In a running robot's knee, a push rod swings on an aluminium crank pin. The rod's eye has a PTFE-lined bush, which would soon wear the aluminium, so the pin needs a running surface.

- Pin: 19.96 mm in diameter, 13.2 mm high above the crank's face, with a root radius of 1.5 mm. 
- Bush: 25 mm bore, 11.5 mm long, slid on from the free end.
- A cap, drawn down by an M6 screw in the pin, must clamp the new piece and not the pin.
- Load: up to 10 kN, reversing at every step, with some road dust.
- 120 a year.

A sleeve of 42CrMo4 gives the bush a hard surface and leaves the crank in light alloy. The bush sees 10,000 / (25 × 11.5) = 35 MPa, so the surface must be both hard and smooth. I turn the sleeve with stock left on its outside, harden it to 52 HRC and grind it to 25 mm.

The 20 mm bore leaves 0.04 mm for the glue. The wall is 2.5 mm.

At 13.5 mm long the sleeve stands 0.3 mm proud of the pin, so the cap presses on steel. One end of the bore has a 1.5 mm chamfer, which clears the radius at the pin's root; without it the sleeve would ride up on the radius and not sit on the crank. The outer edge at the free end has a 0.5 mm chamfer, so the bush's lining isn't cut as it goes on.

The model, in build123d:

```python
"""Crank race. Hardened and ground; its chamfer clears the root of the crank's pin"""

from build123d import *

LEAD = 0.5  # lead-in chamfer
CRANK_RACE = (20, 25, 13.5)
CRANK_ROOT = 1.5


def half_section(corners):
    """The half section (r, z) of a turned piece; a corner (r, z, c) is chamfered."""
    points = []
    for k, corner in enumerate(corners):
        here = Vector(corner[0], 0, corner[1])
        near = [Vector(c[0], 0, c[1]) for c in (corners[k - 1], corners[(k + 1) % len(corners)])]
        points += [here + (p - here).normalized() * corner[2] for p in near] if len(corner) > 2 else [here]
    return Face(Wire.make_polygon(points))


stock = 0

bore, outside, length = CRANK_RACE
with BuildPart() as race:
    revolve(half_section([(bore / 2, 0, CRANK_ROOT), ((outside + stock) / 2, 0), ((outside + stock) / 2, length, LEAD + stock / 2), (bore / 2, length)]), Axis.Z)

result = race.part
```
